- Hinge pin for one leg of a hand-operated yoke, which holds an air cap down on a heated barrel. One each side, 600 a year.
- Distances from the barrel's axis:
  - M5 thread in the barrel from 19.3 inward; it opens into the syringe's bore at 13, where nothing may protrude
  - ceramic spacer, 19.3 to 31.3, outside 10 mm, bore 5.3 mm
  - bush in the yoke's leg, bore 7 mm, 31.5 to 38.5, closed by a cap with a 4.5 mm hole for a key
- Load: the cap lifts with 280 N at 7 bar, half on each pin, square to its axis.
- The yoke swings through 74° by hand, a few times a day.
- Barrel at up to 150 °C. The yoke is touched, so little heat may pass.

A plain M5 pin, loaded 15 mm out from the barrel, would fail. 140 N × 15.2 mm on a 4 mm core is about 340 MPa, and annealed 304 yields near 200. Cold-worked bar would bear it once, but the air comes on and off with each shot of glue: that is ±170 MPa, and a thread lasts at about ±60. So the pin has a shoulder and clamps the ceramic spacer against the barrel. About 1.3 kN of clamping force keeps that joint closed, and the spacer takes the bending. The steel grows more than the ceramic, so the pin must be tightened harder than that when cold. Over 12 mm and 130 K the difference is 0.014 mm, which takes off about 1.3 kN, so some 2.6 kN is needed cold. That is 230 MPa in the 3.8 mm undercut, and about 315 with the twist of tightening, at a friction of 0.15. Annealed 304 would yield first, so the pin is made of cold-worked 304 bar that yields at 450 MPa or more. Whether enough force is then left at 150 °C is to be tested.

The journal is 6.9 mm in diameter, for a free fit in the bush, and 6.2 mm long, so it ends inside the cap. The thread is 18 mm long: 12 through the spacer and 6 in the barrel, which stops 0.3 mm short of the syringe's bore. An undercut behind the shoulder lets it seat squarely.

Stainless steel conducts heat poorly for a metal and doesn't rust when hot. The pin is turned from bar, and a 3 mm hexagon socket is broached in its end, because only a slim key passes the bush's cap. Tumbling and passivating finish it.

The part in FreeCAD (millimetres):

```python
"""Yoke pivot, of cold-worked 304 bar that yields at 450 MPa or more. z = 0 seats on its spacer."""

import math
import FreeCAD as App
import Part
from FreeCAD import Vector

DOWN = Vector(0, 0, -1)
YOKE_LEG = 6
PIVOT_D = 7
PIVOT_SOCKET = 2.5
YOKE_PLAY = 0.2
PIVOT_THREAD = 18
PIVOT_KEY = 3


def pointed_hole(point, way, d, depth, angle):
    hole = Part.makeCylinder(d / 2, depth, point, way)
    tip = Part.makeCone(d / 2, 0, d / 2 / math.tan(math.radians(angle / 2)), point + way * depth, way)
    return hole.fuse(tip)


def hexagon(flats, z0, z1):
    radius = flats / 2 / math.cos(math.radians(30))
    corners = [Vector(radius * math.cos(math.radians(60 * i)), radius * math.sin(math.radians(60 * i)), z0) for i in range(6)]
    section = Part.Face(Part.makePolygon(corners + corners[:1]))
    return section.extrude(Vector(0, 0, z1 - z0))


def turned(edges):
    """Revolves a closed profile in the XZ plane about z."""
    section = Part.Face(Part.Wire(edges))
    return section.revolve(Vector(0, 0, 0), Vector(0, 0, 1), 360)


neck, r, end = YOKE_LEG + YOKE_PLAY, PIVOT_D / 2 - 0.05, -PIVOT_THREAD
rounding = 0.5
corners = [
    (r - rounding, neck), (0, neck), (0, end), (2, end), (2.5, end + 0.5), (2.5, -1.6),
    (1.9, -1.6), (1.9, 0), (r, 0), (r, neck - rounding),
]
points = [Vector(x, 0, z) for x, z in corners]
middle = Vector(r - rounding + rounding * math.sqrt(0.5), 0, neck - rounding + rounding * math.sqrt(0.5))
arc = Part.Arc(points[-1], middle, points[0]).toShape()

pivot = turned(Part.makePolygon(points).Edges + [arc])
pivot = pivot.cut(pointed_hole(Vector(0, 0, neck), DOWN, PIVOT_KEY, PIVOT_SOCKET + 1, 140))
pivot = pivot.cut(hexagon(PIVOT_KEY + 0.05, neck - PIVOT_SOCKET, neck))

result = pivot.removeSplitter()
Part.show(result)
```
